A robot head has a sheet-steel cover whose side and front walls already exist. Its top is open, and so is the back of the hood that reaches over a motor. Close both with one piece, joined permanently.

Heights are from the cover's lower edge, depths from the head's mounting face, forward positive; x is from the middle of the cover's width, positive to the right as seen from the front. The walls are 1.5 mm thick and 82 mm apart outside. They end at height 225.5. The hood's back edges are at depth -86.5 and run from height 154 up; where they meet the top edges, the walls' corners are rounded to 2 mm radius. The front is at depth 80, with vertical corners of 13.5 mm outside radius.

Three cables, 5, 4 and 3 mm thick, enter through the back at heights of 190 to 203, around x = -15. The cover must lift off upward while they stay connected. Stand no more than 3 mm beyond the walls. Rental use, with many hands; 600 a year.

Top and back meet in one edge, so a single strip folded once covers both. It is 1.5 mm DC01 steel, 82 mm wide like the cover. It lies on the walls' ends, so it stands just 1.5 mm beyond them and leaves an outside corner to weld along. The top reaches forward to depth 80, and its two front corners are cut to the walls' 13.5 mm radius.

The cables decide the back. A round hole would trap them when the cover is lifted. I cut a slot 18 mm wide at x = -15, open at the lower edge and running up to height 209. The cover then rises off the cables, and the slot has room for a rubber edging.

Laser cutting and one bend need no tooling at this volume. The blank is tumbled to take off its sharp edges, and powder coated after welding to the walls.

The part in FreeCAD (millimetres):

```python
"""Head lid: x across from the cover's middle, y up from its lower edge, z forward from the head's mounting face."""

import math

import FreeCAD as App
import Part
from FreeCAD import Vector

SHEET, BEND_R = 1.5, 1.5  # thickness, inside bend radius
HEAD_W, HEAD_H, HEAD_FRONT, HEAD_R = 82, 227, 80, 12
HOOD_BACK, HOOD_LOW = -88, 154
LID_SLOT_X = -15
LID_SLOT_W = 18
LID_SLOT_TOP = 209


def folded(x):
    """The section of the bent sheet, as a face across x."""
    y, z = HEAD_H - SHEET - BEND_R, HOOD_BACK + SHEET + BEND_R  # bend centre

    def bend(radius, angle):
        a = math.radians(angle)
        return Vector(x, y + radius * math.cos(a), z + radius * math.sin(a))

    outer, inner = BEND_R + SHEET, BEND_R
    low_out = Vector(x, HOOD_LOW, HOOD_BACK)
    low_in = Vector(x, HOOD_LOW, HOOD_BACK + SHEET)
    front_out = Vector(x, HEAD_H, HEAD_FRONT)
    front_in = Vector(x, HEAD_H - SHEET, HEAD_FRONT)
    edges = [
        Part.LineSegment(low_out, bend(outer, -90)).toShape(),
        Part.Arc(bend(outer, -90), bend(outer, -45), bend(outer, 0)).toShape(),
        Part.LineSegment(bend(outer, 0), front_out).toShape(),
        Part.LineSegment(front_out, front_in).toShape(),
        Part.LineSegment(front_in, bend(inner, 0)).toShape(),
        Part.Arc(bend(inner, 0), bend(inner, -45), bend(inner, -90)).toShape(),
        Part.LineSegment(bend(inner, -90), low_in).toShape(),
        Part.LineSegment(low_in, low_out).toShape(),
    ]
    return Part.Face(Part.Wire(edges))


def lid_slot(level):
    """The slot's face, open past the lid's lower edge."""
    radius = LID_SLOT_W / 2
    left, right = LID_SLOT_X - radius, LID_SLOT_X + radius
    low, shoulder = HOOD_LOW - 5, LID_SLOT_TOP - radius
    a, b = Vector(left, low, level), Vector(right, low, level)
    c, d = Vector(right, shoulder, level), Vector(left, shoulder, level)
    top = Vector(LID_SLOT_X, LID_SLOT_TOP, level)
    edges = [
        Part.LineSegment(a, b).toShape(),
        Part.LineSegment(b, c).toShape(),
        Part.Arc(c, top, d).toShape(),
        Part.LineSegment(d, a).toShape(),
    ]
    return Part.Face(Part.Wire(edges))


half, r = HEAD_W / 2, HEAD_R + SHEET
part = folded(-half).extrude(Vector(HEAD_W, 0, 0))

# the two front corners, through the sheet
corners = [
    e for e in part.Edges
    if abs(e.CenterOfMass.z - HEAD_FRONT) < 1e-3 and abs(abs(e.CenterOfMass.x) - half) < 1e-3
]
part = part.makeFillet(r, corners)

part = part.cut(lid_slot(HOOD_BACK - 1).extrude(Vector(0, 0, SHEET + 2)))

result = part
Part.show(result)
```
